Two nested compression springs in a robot's balancer push on one plate, which hands their force to a central rod. The outer spring is 264 mm outside and 214 mm inside, the inner one 204 and 164 mm, with its end 6 mm further from the plate's back; the rod is 38.1 mm across and is held by an M24 screw with a head 36 mm across flats, and the plate travels 325 mm inside a raw tube of 273 mm bore that it must not touch. The springs push with up to 24 kN together, on every robot cycle, and 400 plates are needed a year.

The plate must centre three things on one axis, so it is turned, from a slug of continuous-cast ductile iron.

Steps do the centring. A 160 mm hub guides the inner spring, which stands on a 210 mm step, and that step guides the outer spring. The 262 mm rim supports the outer spring and keeps 5.5 mm from the tube.

A recess 38.3 mm wide and 3 mm deep locates the rod's end. On the back, a 58 mm pocket takes the screw's head and a socket, and leaves 12 mm of iron under the head.

The plate is 30 mm thick in all. The springs bend it across a diameter with about 700 N·m. Counting only the hub beside the pocket, (160 − 58) × 30² / 6 gives 46 MPa, which suits a load that comes back every cycle.

CAD program (build123d, mm):

```python
"""Spring plate."""

import math
from build123d import *

PITCH = {3: 0.5, 4: 0.7, 5: 0.8, 6: 1, 8: 1.25, 10: 1.5, 12: 1.75, 16: 2, 18: 1.5, 20: 2.5, 24: 2}
CLEAR = {3: 3.4, 4: 4.5, 5: 5.5, 6: 6.6, 8: 9, 10: 11, 12: 13.5, 16: 17.5, 20: 22, 24: 25}
SUNK_HEAD = {5: (11.2, 3), 10: (22.4, 6)}  # ISO 10642: head, key
LEAD = 0.8
TAP_ROOM, DRILL_POINT = 3, 118  # pitches drilled past a blind thread; degrees
ROD_D = 38.1
PISTON_D = 262
PISTON_THICK = 16
ROD_M = 24
ROD_PILOT = 3
HEAD_ROOM = (58, 15)
SPRING_GUIDE, SPRING_STEP = (160, 14), (210, 6)  # these centre the inner and the outer spring; the inner stands on the step


def tap_drill(m):
    return round(m - PITCH[m] + 0.01, 1) if m != 12 else 10.2


def core_drill(h):
    return tap_drill(h.d) if "tap" in h.kind else round(h.d - (0.5 if h.d > 13 else 0.2), 1) if "ream" in h.kind else h.d


def run_on(h):
    """How far the drill goes past a blind thread or a blind reamed hole."""
    return 0.6 if "ream" in h.kind else (TAP_ROOM - (h.kind == "tap flat")) * PITCH[h.d]


def countersink(h):
    """It takes a screw's head; on other holes it only breaks the edge."""
    return next((math.ceil(head) for m, (head, _) in SUNK_HEAD.items() if CLEAR[m] == h.d), h.d + 1.5)


def drill(groups):
    """Cuts groups of holes in the piece that is being built; a blind thread runs on as its core hole."""
    for h in groups:
        profile = [(0, 0), (0, -h.depth), (h.d / 2, -h.depth), (h.d / 2, 0)]
        if h.kind in ("tap", "tap flat", "ream blind"):
            core, deep = core_drill(h) / 2, h.depth + run_on(h)
            tip = 0 if h.kind == "tap flat" else core / math.tan(math.radians(DRILL_POINT / 2))
            profile[1:2] = [(0, -deep - tip), (core, -deep), (core, -h.depth)]
        elif h.kind == "blind":
            profile[1] = (0, -h.depth - h.d / 2 / math.tan(math.radians(DRILL_POINT / 2)))
        elif h.kind == "sunk":
            profile[3:] = [(h.d / 2, (h.d - countersink(h)) / 2), (countersink(h) / 2, 0)]
        tool = turned(profile)
        with Locations(*[Plane(p, z_dir=h.up) for p in h.points]):
            add(tool, mode=Mode.SUBTRACT)


def broken(profile):
    """A half section whose corners (r, z, c) are chamfered by c."""
    out = []
    for before, p, after in zip(profile[-1:] + profile[:-1], profile, profile[1:] + profile[:1]):
        if len(p) == 2:
            out.append(p)
        else:
            out += [tuple(p[i] + (q[i] - p[i]) * p[2] / math.dist(p[:2], q[:2]) for i in (0, 1)) for q in (before, after)]
    return out


def half_section(profile):
    with BuildSketch(Plane.XZ) as sketch:
        Polygon(*broken(profile), align=None)
    return sketch.sketch


def turned(profile):
    with BuildPart() as part:
        revolve(half_section(profile), Axis.Z)
    return part.part


PISTON_BACK = SPRING_GUIDE[1] + PISTON_THICK
PLATE_SCREW_Z = PISTON_BACK - HEAD_ROOM[1]
PISTON = [(CLEAR[ROD_M] / 2, ROD_PILOT), (ROD_D / 2 + 0.1, ROD_PILOT), (ROD_D / 2 + 0.1, 0, LEAD), (SPRING_GUIDE[0] / 2, 0, 2), (SPRING_GUIDE[0] / 2, SPRING_GUIDE[1] - SPRING_STEP[1]),
          (SPRING_STEP[0] / 2, SPRING_GUIDE[1] - SPRING_STEP[1], 1), (SPRING_STEP[0] / 2, SPRING_GUIDE[1]), (PISTON_D / 2, SPRING_GUIDE[1], 1), (PISTON_D / 2, PISTON_BACK, 2),
          (HEAD_ROOM[0] / 2, PISTON_BACK, 1), (HEAD_ROOM[0] / 2, PLATE_SCREW_Z, 1), (CLEAR[ROD_M] / 2, PLATE_SCREW_Z, LEAD)]
profile = PISTON
holes = ()

with BuildPart() as part:
    revolve(half_section(profile), Axis.Z)
    drill(holes)

result = part.part
```
